Tilt cylinders on a glass manipulator end in ball eyes, and each eye is carried on one side only, by a stud in the end of a solid steel bar at least 40 mm thick. The eye's inner ring has a 25 mm bore, is 20 mm wide and measures about 29 mm across its faces. Its middle must lie 15 mm from the bar's end. The outer eye is 18 mm wide and has to swing free of the bar. At relief pressure the cylinder loads the eye with 39 kN, square to the stud. An M8 bolt and a washer will clamp the ring from outside. Forty-eight studs are needed a year, for outdoor work.

The stud is a short cantilever. At the bar's end it carries 39.3 kN × 15 mm = 590 N m, or about 385 MPa in a 25 mm section. That is over the yield of S355, so I turn it from quenched and tempered 42CrMo4, which has roughly twice the strength needed. Zinc protects it.

The seat is 45 mm deep and 0.04 mm oversize, for a press fit in a reamed hole. A collar of 30 mm diameter and 5 mm height stops it at the bar and gives the ring's face a shoulder. It also keeps the outer eye 6 mm clear of the bar.

The journal is 24.98 mm in diameter and ends 0.3 mm short of the ring's outer face, so that the washer clamps the ring and not the stud. The M8 thread is 16 mm deep and ends before the highly stressed section.

The part in OpenSCAD (millimetres):

```openscad
// Eye stud.

$fn = 96;

STUD_PRESS = 0.04;
LEAD = 0.8; // lead-in chamfer
STUD_D = 25;
STUD_DEPTH = 45;
STUD_COLLAR = [30, 5];
BALL_W = 20;
PIN_SCREW = [8, 16];

BALL_FACE = STUD_COLLAR[1] + BALL_W;
STUD_END = BALL_FACE - 0.3; // short of the ball's face, so that the washer draws it tight

eps = 0.01;

function pin_end(d, z) = [[d / 2, z - LEAD], [d / 2 - LEAD, z], [0, z]];

module pin_thread(z) {
    translate([0, 0, z - PIN_SCREW[1]])
        cylinder(d = PIN_SCREW[0], h = PIN_SCREW[1] + eps);
}

module eye_stud() {
    seat = (STUD_D + STUD_PRESS) / 2;
    collar = STUD_COLLAR[0];
    high = STUD_COLLAR[1];

    difference() {
        rotate_extrude()
            polygon(concat(
                [
                    [0, -STUD_DEPTH],
                    [seat - LEAD, -STUD_DEPTH],
                    [seat, LEAD - STUD_DEPTH],
                    [seat, 0],
                    [collar / 2, 0],
                    [collar / 2, high],
                    [(STUD_D - 0.02) / 2, high]
                ],
                pin_end(STUD_D - 0.02, STUD_END)
            ));
        pin_thread(STUD_END);
    }
}

eye_stud();
```
